This part joins a drone's leg to the plate under its motor. Datum: the motor's axis at the plate's underside.

- Plate: 47 mm across, 7 mm thick. Four M3 screws at 45° on a 35 mm circle come up through your part into the motor. Two free 3.4 mm holes lie on that circle, left and right, each in a pocket 9.6 mm wide and 6 mm deep in the plate's underside, which leaves 1 mm of plate.
- Each screw runs in a metal bush, 5 mm across and 7 mm long, with a 7.4 × 1 mm flange at its lower end.
- Leg tube: 14.287 mm, leaning 9°, its foot inward; its axis passes through the datum and its top is 42 mm down. A 2 × 20 mm pin crosses it at 49 mm.
- Lamp: lens 62 mm long, centred 58 mm down the leg, on a flat facing outward, 9 mm from its axis.
- Motor and lamp leads arrive from inboard, 12 to 18 mm below the plate. The motor's turn up through a slot in the plate, about 20 mm inboard; the lamp's go on into your part. The arm's clamp starts 29 mm inboard.

One foot may take 97 N, 282 mm down. Rain runs through the motor onto your part. 300 a year.

A leaning socket, a screw flange, a lamp seat and lead ways in one piece would need a complicated mould. At 300 a year I sinter it in PA12.

The tube sits 50 mm deep in a bore with 0.3 mm of play for the glue, and stops on a shoulder. A 28 mm barrel surrounds it and opens into a 45 mm flange under the plate. With 97 N on the foot, the lean puts about 4.3 N m into that flange, which its four screws hold. Ribs at both sides stiffen it against sideways knocks. Inside, it is hollowed to 1.7 mm walls, down to 1.5 mm behind the top of the lamp and 1.1 mm outside the bushes' flanges, with bosses round the screws. The bushes sit in these, so the screws clamp metal and stay tight if the nylon creeps. Two pegs cross the plate's pockets and enter its free holes by 0.7 mm.

An 8 mm wide opening lets the leads in from inboard. Water leaves through the tube and through three 2.5 mm drains in the lower end: one for the channel beside the tube, two for the lamp's room.

CAD program (CadQuery, mm):

```python
"""Leg sleeve. The origin lies on the motor's axis, 12 mm below the plate's underside, with x outward and z up."""

import math
import cadquery as cq

M3_CLEAR = 3.4
LEAD_IN = 0.5
PRINTED = 0.3
PIN_D = 2
MOUNT_OUT, MOUNT_IN = 19, 12  # heights of the plate's top and underside
MOTOR_PCD = 35
LEG_LEAN = 9
LEG_D = 14.287
LEG_TOP = -42
SLEEVE_D, SLEEVE_L, SLEEVE_FLANGE_D, SLEEVE_SEAT = 28, 92, 45, 7
LEG_PIN_Z, SLEEVE_HOLLOW, SLEEVE_WALL, SLEEVE_CHANNEL = -49, 17, 1.7, 76
SLEEVE_DRAIN_D = 2.5
SLEEVE_DRAIN_L = 7
LAMP_DRAIN_ANGLE = 32
LEG_BUSH_D = 5
LEG_BUSH_FLANGE = (7.4, 1)
LAMP_Z = -58
LAMP_L = 62
LAMP_FLAT = 9


def polar(radius, angle):
    return radius * math.cos(math.radians(angle)), radius * math.sin(math.radians(angle))


def block(x, y, z):
    """A box between three pairs of coordinates."""
    size = [b - a for a, b in (x, y, z)]
    return cq.Workplane("XY").box(*size, centered=False).translate((x[0], y[0], z[0]))


def posts(d, z, at=((0, 0),)):
    """Cylinders between two heights."""
    return cq.Workplane("XY").workplane(offset=z[0]).pushPoints(at).circle(d / 2).extrude(z[1] - z[0])


def section(points):
    """A closed section, as (radius, height) for a revolve about z."""
    return cq.Workplane("XZ").polyline(points).close()


def on_leg(part):
    """Moves a part drawn about z onto the leaning leg."""
    return part.rotate((0, 0, 0), (0, 1, 0), LEG_LEAN).translate((0, 0, MOUNT_IN))


MOTOR_SCREWS = [polar(MOTOR_PCD / 2, a) for a in (45, 135, 225, 315)]
MOUNT_PEGS = [polar(MOTOR_PCD / 2, a) for a in (90, 270)]
CHANNEL_R = ((LEG_D + PRINTED) / 2 + SLEEVE_WALL, SLEEVE_D / 2 - SLEEVE_WALL)
SLEEVE_DRAINS = [polar(sum(CHANNEL_R) / 2, a) for a in (180, -LAMP_DRAIN_ANGLE, LAMP_DRAIN_ANGLE)]


def sleeve_hollow():
    """The flange is a shell with six bosses, and a channel runs down beside the tube."""
    inside, floor = SLEEVE_FLANGE_D / 2 - SLEEVE_WALL, SLEEVE_WALL - SLEEVE_L + 2
    near, far = CHANNEL_R
    hollow = (
        section([(0, MOUNT_IN), (inside, MOUNT_IN), (inside, 1.8), (SLEEVE_D / 2 - 3.5, -11), (0, -11)])
        .revolve()
        .cut(posts(LEG_BUSH_FLANGE[0] + 2 * SLEEVE_WALL, (-11, MOUNT_IN), MOTOR_SCREWS))
        .cut(posts(7, (-11, MOUNT_IN), MOUNT_PEGS))
    )
    channel = (
        section([(near, floor), (far, floor), (far, LEG_TOP + 14), (near, LEG_TOP + 18)])
        .revolve(SLEEVE_CHANNEL, (0, 0, 0), (0, 1, 0))
        .rotate((0, 0, 0), (0, 0, 1), 180 - SLEEVE_CHANNEL / 2)
    )
    return hollow, on_leg(channel)


sleeve = on_leg(posts(SLEEVE_D, (-SLEEVE_L, -5)).faces("<Z").edges().fillet(2))
flange = SLEEVE_FLANGE_D / 2
sleeve = sleeve.union(
    section([(0, MOUNT_IN), (flange, MOUNT_IN), (flange, 1), (SLEEVE_D / 2 - 3.5, -14), (0, -14)]).revolve()
)
rib = section([(8, 2), (flange - 0.5, 2), (SLEEVE_D / 2 - 1.5, -26), (8, -26)]).extrude(1.5, both=True)
for angle in (90, 270):  # side ribs
    sleeve = sleeve.union(rib.rotate((0, 0, 0), (0, 0, 1), angle))
sleeve = sleeve.union(
    section([(-10, -12), (-flange - 1, -12), (-flange + 0.5, -42), (-10, -42)]).extrude(1.5, both=True)
)
sleeve = sleeve.union(posts(M3_CLEAR - 0.3, (MOUNT_IN, MOUNT_OUT - 0.3), MOUNT_PEGS))

seat = MOUNT_IN - SLEEVE_SEAT + LEG_BUSH_FLANGE[1]
hollow, channel = sleeve_hollow()
sleeve = (
    sleeve.cut(posts(LEG_BUSH_D + PRINTED, (seat, MOUNT_IN), MOTOR_SCREWS))
    .cut(posts(LEG_BUSH_FLANGE[0] + 0.4, (-14, seat), MOTOR_SCREWS))
    .cut(posts(6, (-SLEEVE_L, seat), MOTOR_SCREWS))
    .cut(hollow)
    .cut(channel)
    .cut(block((-flange - 2, 0), (-4, 4), (-7, MOUNT_IN)))  # way of the leads
)

bore_r = (LEG_D + PRINTED) / 2
bore = section(
    [
        (0, -SLEEVE_L),
        (bore_r + LEAD_IN, -SLEEVE_L),
        (bore_r, -SLEEVE_L + LEAD_IN),
        (bore_r, LEG_TOP),
        (0, LEG_TOP),
    ]
).revolve()
lamp = block(
    (LAMP_FLAT, SLEEVE_D), (-SLEEVE_D, SLEEVE_D), (LAMP_Z - LAMP_L / 2 - 0.2, LAMP_Z + LAMP_L / 2 + 0.2)
)
pin = cq.Workplane("XZ", origin=(0, 0, LEG_PIN_Z)).circle(PIN_D / 2).extrude(SLEEVE_D, both=True)
sleeve = (
    sleeve.cut(on_leg(posts(LEG_D - 2, (LEG_TOP, -5))))
    .cut(on_leg(posts(SLEEVE_HOLLOW, (LEG_TOP + 4, -5), [(-1, 0)])))
    .cut(on_leg(bore))
    .cut(on_leg(lamp))
    .cut(on_leg(block((0, LAMP_FLAT), (-3.5, 3.5), (LEG_TOP + 2, LAMP_Z + LAMP_L / 2 - 2))))  # the lamp's lead
    # one drains the channel, two pass under the lens's rim
    .cut(on_leg(posts(SLEEVE_DRAIN_D, (-SLEEVE_L, SLEEVE_DRAIN_L - SLEEVE_L), SLEEVE_DRAINS)))
    .cut(on_leg(pin))
)

result = sleeve
```
